Each track of a toy robot is driven by one shaft, which a child pushes in from outside. It carries the torque from the gearbox to the sprocket.

Positions from the floor of the gearbox socket:
- 0 to 5.0 mm: cross socket, 4.78 mm across with 1.83 mm slots. Only its inner 2.8 mm, the land, is straight and grips; from there it widens to 4.83 mm across with 1.88 mm slots at the mouth. It alone holds the shaft in.
- 9.1 and 17.1 mm: middles of two fixed beams, 7.8 mm thick, with round 4.9 mm holes as bearings, counterbored to 5.9 mm, 0.8 mm deep, at both faces.
- 23.1 and 43.1 mm: middles of two spacers, 3.8 mm thick, with cross holes.
- 33.1 mm: middle of the sprocket, with a cross hole.

Torque is 33 N mm running and 77 N mm at most, at 121 rpm. The track pulls the sprocket sideways with up to 4 N. Insertion must stay below 25 N, and the shaft must come out again by hand. No lubrication. 200,000 a year.

The socket fixes a cross section, 4.8 mm across with 1.8 mm webs. Its tips also run in the round beam holes with 0.1 mm of clearance, so it needs no separate bearings. Acetal runs dry on the beams and is stiff enough.

At 77 N mm the torsion constant of 15 mm⁴ gives about 9 MPa. The sprocket hangs 16 mm outside the nearer bearing's middle, and 4 × 16 / 7.5 gives about 8.5 MPa in bending. The shaft winds up some 8° at full torque, which a toy can accept.

The length is 47.8 mm, which leaves 2.8 mm beyond the last spacer to take hold of. The grip in the socket is only 0.02 mm, on the tips. The webs are free, so the push stays low. Both ends have 0.4 mm lead-ins. A two-plate mould makes it, gated on one end, so no vestige touches a bearing.

The model, in build123d:

```python
"""Axle 6, along x. Its inner end, at x = 0.1, stands on the floor of the gearbox socket."""

from build123d import *

GRID = 8.0
AXLE_D, AXLE_WEB, AXLE_LEAD = 4.8, 1.8, 0.4  # the webs are free; the tips run in a pin hole, and grip in a cross hole's land for a push of 25 N at most
END_PLAY = 0.1  # what a piece falls short of its grid cell


def cross(across, web, stretch=0):
    with BuildSketch() as outline:
        Rectangle(across + 1 + stretch, web)
        Rectangle(web + stretch, across + 1)
        if stretch:
            SlotCenterToCenter(stretch, across, mode=Mode.INTERSECT)
        else:
            Circle(across / 2, mode=Mode.INTERSECT)
    return outline.sketch


def axle_stock(start, end, lead_in=(True, True)):
    """A length of cross axle along x."""
    with BuildPart() as stock:
        extrude(Plane.YZ.offset(start) * cross(AXLE_D, AXLE_WEB), end - start)
        faces = stock.faces().sort_by(Axis.X)
        chamfer([edge for face, lead in zip((faces[0], faces[-1]), lead_in) if lead for edge in face.edges()], AXLE_LEAD)
    return stock.part


cells = 6

result = axle_stock(END_PLAY, cells * GRID - END_PLAY)
```
